One part is wanted to hold two different hubs on their shafts. Both hubs belong to a tracked vehicle, and both shafts have an M10 thread in the end, with a hexagon bolt tightened to 25 N m.

- Drive side: the part presses on the face of a steel hub, 42 mm outside, with a 25 mm bore that is chamfered to 26 and has an 8 mm keyway. The shaft ends 1 mm inside that face.
- Idler side: it presses on the inner ring of a 6204 bearing, 20 mm bore and about 28.6 mm outside. The axle ends 0.5 mm inside. The bearing's seal is 0.3 mm below the ring's face, and the outer ring, from 38 mm outward, turns.

It must stay flat under the bolt, or the clamping is lost. Splashed with mud. 480 a year.

A plain disc, 30 mm in diameter and 8 mm thick with a 10.5 mm hole, suits both shafts, so the fitter can't mix up two sizes.

The diameter has to reach well past the 26 mm chamfer on the drive hub, yet stay inside the idler bearing's turning ring at 38 mm. With its 0.3 mm edge chamfer it bears on the hub between 26 and 29.4 mm, which is 134 mm² without the keyway. At 25 N m the bolt pulls with about 12.5 kN, so the pressure is 93 MPa. On the bearing it overhangs the inner ring by about 0.7 mm and clears the recessed seal.

Thickness matters because the bolt's head presses near the middle and the support lies near the rim. Bending stress falls with the square of thickness, so a 4 mm disc would see four times as much and could dish. It is turned and parted off from 11SMnPb30 bar, then blackened.

The part in CadQuery (millimetres):

```python
"""End disc."""

import cadquery as cq


def sleeve(bore, outside, length):
    return (
        cq.Workplane("XY")
        .circle(outside / 2)
        .circle(bore / 2)
        .extrude(length)
        .edges("%CIRCLE")
        .chamfer(0.3)
    )


END_DISC = (10.5, 30, 8)  # thick enough not to cone under an M10 bolt at 25 N m

result = sleeve(*END_DISC)
```
